Between the spinning discs of a turbomolecular pump stand fixed rows of vanes that pass gas on downward. The rotor is already in place when they are fitted, so each row comes as two halves pushed in from opposite sides. This half serves the two lowest rows: four in a pump, 6,000 a year. Milling hours are scarce.

Heights are from the underside of the row. Flat ring faces clamp its rim from 64.8 mm radius outward, and the upper ring has a recess of 67.5 mm radius for it. The rotor's collar has a radius of 20 mm. One rotor surface lies 1 mm below the row. The next lies 5 mm above it, solid out to 46 mm radius and bladed from there to 64 mm.

Those blades slope at 20° with their upper edges leading, and turn clockwise seen from above. Gas loads are negligible, but nothing may touch at 60,000 rpm.

At 6,000 halves a year with little milling time, the row has to come from a press. It is stamped from 0.5 mm 5052-H32, soft enough to bend to an inside radius of 0.5 mm.

Sixteen vanes are cut free on three sides and bent up by 20° from radial webs 1.2 mm wide. A straight bend keeps each vane flat, where twisting would stretch the sheet. The free edges point against the rotation, so the vanes slope opposite to the rotor's blades. At their outer ends they stand 4 mm above the underside, which leaves 1 mm to the blades.

The vane windows run from 46 to 64 mm radius, opposite the blades. Inside them a plain ring faces the solid part of the disc and shuts off a bypass. It ends at 21 mm, 1 mm clear of the collar.

The rim has a radius of 67.3 mm, so 2.5 mm of it is clamped. Each straight edge stops 0.1 mm short of the centre line, which leaves 0.2 mm between the halves.

CAD program (CadQuery, mm):

```python
"""Lower stator half."""

from math import cos, radians, sin, tan
import cadquery as cq

ROOT, COLLAR, VANES, VANE_ANGLE = 46, 20, 16, 20
SPACER_STEP = 67.5
SHEET, WEB, SLIT, VANE_TIP, VANE_MARGIN, BEND_R, BEND_K = 0.5, 1.2, 0.6, 63, 1.5, 0.5, 0.38
STATOR_R, SPLIT = SPACER_STEP - 0.2, 0.1

vane_pitch = (180 - 2 * VANE_MARGIN) / VANES
bend_allowance = radians(VANE_ANGLE) * (BEND_R + BEND_K * SHEET)


def vane_outline(inset):
    """A stator's window beside the web along +x; set in by the slit, the flat vane in it."""
    pitch = radians(vane_pitch)
    inner, outer = ROOT + inset, VANE_TIP - inset
    far = [(x, x * tan(pitch) - (WEB / 2 + inset) / cos(pitch)) for x in (outer, inner)]
    return [(outer, WEB / 2), *far, (inner, WEB / 2)]


def make_vane():
    # Vanes are bent up from radial webs instead of twisted
    hinge = (0, WEB / 2, SHEET + BEND_R), (1, WEB / 2, SHEET + BEND_R)
    leaf = [(x, max(y - bend_allowance, WEB / 2)) for x, y in vane_outline(SLIT)]
    flat = cq.Workplane("XY").polyline(leaf).close().extrude(SHEET).rotate(*hinge, VANE_ANGLE)

    def on_bend(radius, share):
        angle = radians(VANE_ANGLE * share)
        return radius * sin(angle), -radius * cos(angle)

    inner, outer = ROOT + SLIT, VANE_TIP - SLIT
    bend = (
        cq.Workplane("YZ", origin=(inner, WEB / 2, SHEET + BEND_R))
        .moveTo(*on_bend(BEND_R + SHEET, 0))
        .threePointArc(on_bend(BEND_R + SHEET, 0.5), on_bend(BEND_R + SHEET, 1))
        .lineTo(*on_bend(BEND_R, 1))
        .threePointArc(on_bend(BEND_R, 0.5), on_bend(BEND_R, 0))
        .close()
        .extrude(outer - inner)
    )
    return bend.union(flat)


def pattern(body):
    return (
        cq.Workplane("XY")
        .polarArray(0, VANE_MARGIN, vane_pitch, VANES, fill=False)
        .eachpoint(lambda loc: body.val().moved(loc))
    )


def make_stator_half():
    opening = cq.Workplane("XY").polyline(vane_outline(0)).close().extrude(SHEET)
    half = (
        cq.Workplane("XY")
        .box(3 * STATOR_R, 2 * STATOR_R, SHEET, centered=(True, False, False))
        .translate((0, SPLIT, 0))
    )
    return (
        cq.Workplane("XY")
        .circle(STATOR_R)
        .circle(COLLAR + 1)
        .extrude(SHEET)
        .intersect(half)
        .cut(pattern(opening))
        .union(pattern(make_vane()))
    )


result = make_stator_half()
```
